Two ball bearings, 25 x 37 x 7 mm, carry a robot's wheel hub in an aluminium arm. A ring is needed to hold their outer races apart.

1. The bearings are pressed into one 37 mm bore, with 12 mm between their facing sides.
2. The ring may touch only the outer races, whose faces run from 29 to 37 mm diameter.
3. A second ring, 28.5 mm outside, turns with the hub inside this one and is cut to the same length. Both must match, or the balls are loaded sideways.
4. It bears 3 kN along its axis while the bearings are pressed in.
5. It slides into the bore by hand, runs dry behind the bearings' seals, and stays in for the life of the arm.
6. 600 a year.

The length is the one size that matters. The ring is turned from tube, bored and parted off a little long, in the same way as its partner between the inner races. Parting alone can leave the two 0.1 mm apart, which can use up the bearings' play and load the balls. So the parted side of each is then faced against a stop to 12 ± 0.01 mm and deburred, which keeps any two within 0.02 mm of each other.

Its outside is 36.8 mm, which leaves 0.1 mm all round in the bore: it drops in by hand and cannot sit far off centre. The 33 mm bore leaves a wall of 1.9 mm that stands wholly on the outer races, and 2.25 mm of air round the turning ring.

The end face has 208 mm², so 3 kN presses it with 14 MPa, which 6061-T6 bears easily. Steel would be stronger than needed, and would not grow with the aluminium arm as it warms. The faces stay plain, without chamfers.

The part in FreeCAD (millimetres):

```python
"""Bearing spacer."""

import FreeCAD as App
import Part
from FreeCAD import Vector

ARM_LIP = (33, 2)
BEARING, BEARING_Z = (25, 37, 7), (8, 27)  # 6805-2RS with C3 clearance, as both rings are pressed
SPACER_PLAY = 0.2
SPACER_L = BEARING_Z[1] - BEARING_Z[0] - BEARING[2]


def rod(diameter, start, end):
    """A cylinder along z."""
    return Part.makeCylinder(diameter / 2, end - start, Vector(0, 0, start))


def tube(outside, inside, start, end):
    return rod(outside, start, end).cut(rod(inside, start, end))


def make_bearing_spacer():
    return tube(BEARING[1] - SPACER_PLAY, ARM_LIP[0], 0, SPACER_L)


result = make_bearing_spacer()
Part.show(result)
```
